We need 3,000 bodies a year for a DN100 butterfly valve on water at 16 bar and 105 °C. It sits between flanges 52 mm apart, inside eight M16 bolts, on 180 or 190.5 mm as the flanges have them, that straddle the vertical; the fitter centres it by these bolts. Heights are from the pipe's centre.

- Rubber seat: 118 mm outside over the middle 40 mm; end lips 138 mm across, 6 mm thick, 1 mm proud as gaskets.
- Stem bushes, outside: 16 mm from −91 to −61, 21 mm from 62.5 to 140.5, 22 mm from 143.5 to 163.5. An O-ring lies between the upper two.
- Stem retention: a 29.5 x 1.5 mm ring at 165 under a 30 mm circlip.
- Actuator foot at 168: four M8 on 70 mm, recess 55 x 3.2 mm.

The shut disc loads the bushes with 13.7 kN; jammed, it twists the body with 283 Nm. Pipes sweat, rooms are hosed down, and rusted bodies are the customer's main complaint.

Rust decides the material. Bolts would scrape paint off the ears of an iron body, so this one is investment cast in 316 and machined only where seat, stem and actuator fit.

- **Barrel:** 11.5 mm of wall behind the seat, between two rims 154 mm across. Notched at the bolts, the rims stay 6 mm clear of them. The metal is 50 mm wide, so the seat's lips meet the flanges first.
- **Ears:** four, with slots 23 mm wide that begin 77.5 mm from the centre. An M16 bolt on 180 mm has 3.5 mm a side and 4.5 mm inward for centring. The slots end 109.5 mm from the centre, which leaves a bolt on 190.5 mm about 6 mm outward.
- **Stem bores:** each bush stops on its own step, which leaves 3 mm for the O-ring. The lower bore is blind, so nothing can leak there.
- **Neck:** 29 mm round, with small ribs. At the 22 mm bore a jammed disc gives 283,000 × 14.5 / 46,400 = 88 MPa in shear, ribs ignored; 316 yields at about 118.
- **Top:** a 90 mm flange with a 54.9 mm spigot enters the actuator's recess.

The model, in CadQuery:

```python
"""Valve body."""

import math
import cadquery as cq

PIPE_Z, NECK_H = 108, 168
FACE_X, BODY_X, LIP_X, RIM_X = 26, 25, 20, 17
RIM_R, WEB_R, LIP_R, POCKET_R = 77, 70.5, 69, 59
NOTCH_R, NOTCH_AT = 10, 85
EAR_ANGLE, EAR_IN, EAR_OUT, EAR_W, EAR_SLOT, EAR_T, EAR_WEB = 22.5, 89, 98, 33, 23, 6, 102
NECK_D, NECK_RIB = 29, (31, 16)
FLANGE_D, FLANGE_T, F07_PCD, SPIGOT_D, SPIGOT_H = 90, 14, 70, 55, 3  # ISO 5211 F07, its spigot
STEM_D = 18
FOOT_D = 14
LOW_BUSH, NECK_BUSH, TOP_BUSH = (FOOT_D, 16, -91, 30), (STEM_D, 21, 62.5, 78), (STEM_D, 22, 143.5, 20)  # bore, outside, foot and length
RING_D, RING_T, RING_CLIP, STEM_CLIP = 30, 1.5, (31.4, 1.3), (17, 1.3)  # the stem's DIN 471 clip lies under a ring and a DIN 472 circlip
BASE_Z = PIPE_Z + NECK_H


def polar(radius, angle):
    return radius * math.cos(math.radians(angle)), radius * math.sin(math.radians(angle))


def corners(u, v):
    return [(u, v), (-u, v), (-u, -v), (u, -v)]


def upright(y):
    """A workplane across the stem at height y."""
    return cq.Workplane("ZX", origin=(0, y, 0))


def rounded_bar(workplane, length, width, radius, height):
    """Extrudes a rectangle with rounded corners."""
    return workplane.placeSketch(cq.Sketch().rect(length, width).vertices().fillet(radius)).extrude(height)


def bore(d, top, foot):
    """A hole down the stem's axis, with its drill point."""
    return (
        cq.Workplane("XY")
        .polyline([(0, top), (d / 2, top), (d / 2, foot), (0, foot - 0.3 * d)])
        .close()
        .revolve(360, (0, 0, 0), (0, 1, 0))
    )


NECK_TOP, CLIP_SEAT = NECK_H + SPIGOT_H, sum(TOP_BUSH[2:])
RING_Z = CLIP_SEAT + STEM_CLIP[1] + 0.2
EAR_ANGLES = [90 + side * EAR_ANGLE + half for side in (-1, 1) for half in (0, 180)]

ear_plane = cq.Workplane("XY", origin=(0, 0, -EAR_T / 2))
ears = cq.Workplane("XY").box(2 * polar(EAR_OUT, 90 - EAR_ANGLE)[0], 2 * EAR_WEB, EAR_T)
for angle in EAR_ANGLES:
    ears = ears.union(
        ear_plane.pushPoints([polar(WEB_R, angle)])
        .slot2D(2 * (EAR_OUT - WEB_R) + EAR_W, EAR_W, angle)
        .extrude(EAR_T)
    )
for angle in EAR_ANGLES:
    ears = ears.cut(
        ear_plane.pushPoints([polar((EAR_IN + EAR_OUT) / 2, angle)])
        .slot2D(EAR_OUT - EAR_IN + EAR_SLOT, EAR_SLOT, angle)
        .extrude(EAR_T)
    )
ears = ears.edges("not |Z").fillet(1.5)

body = (
    cq.Workplane("XZ")
    .moveTo(0, BODY_X)
    .lineTo(RIM_R - 1, BODY_X)
    .tangentArcPoint((1, -1))
    .lineTo(RIM_R, RIM_X + 1.5)
    .tangentArcPoint((-1.5, -1.5))
    .lineTo(WEB_R + 2, RIM_X)
    .tangentArcPoint((-2, -2))
    .lineTo(WEB_R, 2 - RIM_X)
    .tangentArcPoint((2, -2))
    .lineTo(RIM_R - 1.5, -RIM_X)
    .tangentArcPoint((1.5, -1.5))
    .lineTo(RIM_R, 1 - BODY_X)
    .tangentArcPoint((-1, -1))
    .lineTo(0, -BODY_X)
    .close()
    .revolve(360, (0, 0, 0), (0, 1, 0))
)
notches = (
    cq.Workplane("XY", origin=(0, 0, -FACE_X))
    .polarArray(NOTCH_AT, EAR_ANGLE, 360, 8)
    .circle(NOTCH_R)
    .extrude(2 * FACE_X)
)
body = body.cut(notches).union(ears)

# ribs between the rims, and the plinths of neck and boss
rib_z, rib_h = -(RIM_X + 1), 2 * (RIM_X + 1)
body = body.union(rounded_bar(cq.Workplane("XY", origin=(0, 0, rib_z)), 2 * WEB_R + 6, 8, 1.5, rib_h))
for x, y in corners(40, 56):
    body = body.union(rounded_bar(cq.Workplane("XY", origin=(x, y, rib_z)), 16, 8, 2, rib_h))
body = body.union(rounded_bar(cq.Workplane("XY", origin=(0, 0, rib_z)), 34, 2 * WEB_R + 6, 2, rib_h))

body = body.union(upright(-PIPE_Z).circle(NECK_D / 2).extrude(BASE_Z - 1))
body = body.union(rounded_bar(upright(-PIPE_Z), *NECK_RIB, 1.5, BASE_Z - 1))
body = body.union(rounded_bar(upright(115), 34, 22, 1.5, 26))  # rating pads

under = NECK_H - FLANGE_T
flange = (
    cq.Workplane("XY")
    .moveTo(0, under - 6)
    .lineTo(NECK_D / 2 - 1, under - 6)
    .lineTo(NECK_D / 2 + 5, under)
    .lineTo(FLANGE_D / 2 - 1.5, under)
    .tangentArcPoint((1.5, 1.5))
    .lineTo(FLANGE_D / 2, NECK_H)
    .lineTo(SPIGOT_D / 2 - 0.05, NECK_H)
    .lineTo(SPIGOT_D / 2 - 0.05, NECK_TOP)
    .lineTo(0, NECK_TOP)
    .close()
    .revolve(360, (0, 0, 0), (0, 1, 0))
)
body = body.union(flange)

seat_pocket = (
    cq.Workplane("XZ")
    .polyline([
        (0, BODY_X), (LIP_R, BODY_X), (LIP_R, LIP_X), (POCKET_R, LIP_X),
        (POCKET_R, -LIP_X), (LIP_R, -LIP_X), (LIP_R, -BODY_X), (0, -BODY_X),
    ])
    .close()
    .revolve(360, (0, 0, 0), (0, 1, 0))
)
body = body.cut(seat_pocket)

for _, d, foot, _ in (TOP_BUSH, NECK_BUSH):
    body = body.cut(bore(d, NECK_TOP, foot))
body = body.cut(bore(STEM_D + 0.5, NECK_TOP, -POCKET_R - 0.5))
body = body.cut(bore(LOW_BUSH[1], -POCKET_R, LOW_BUSH[2]))

body = body.cut(upright(CLIP_SEAT).circle(RING_D / 2).extrude(NECK_TOP - CLIP_SEAT))
body = body.cut(
    upright(under - 1).polarArray(F07_PCD / 2, 45, 360, 4).circle(9 / 2).extrude(FLANGE_T + 1)
)
body = body.cut(upright(RING_Z + RING_T).circle(RING_CLIP[0] / 2).extrude(RING_CLIP[1]))

result = body
```
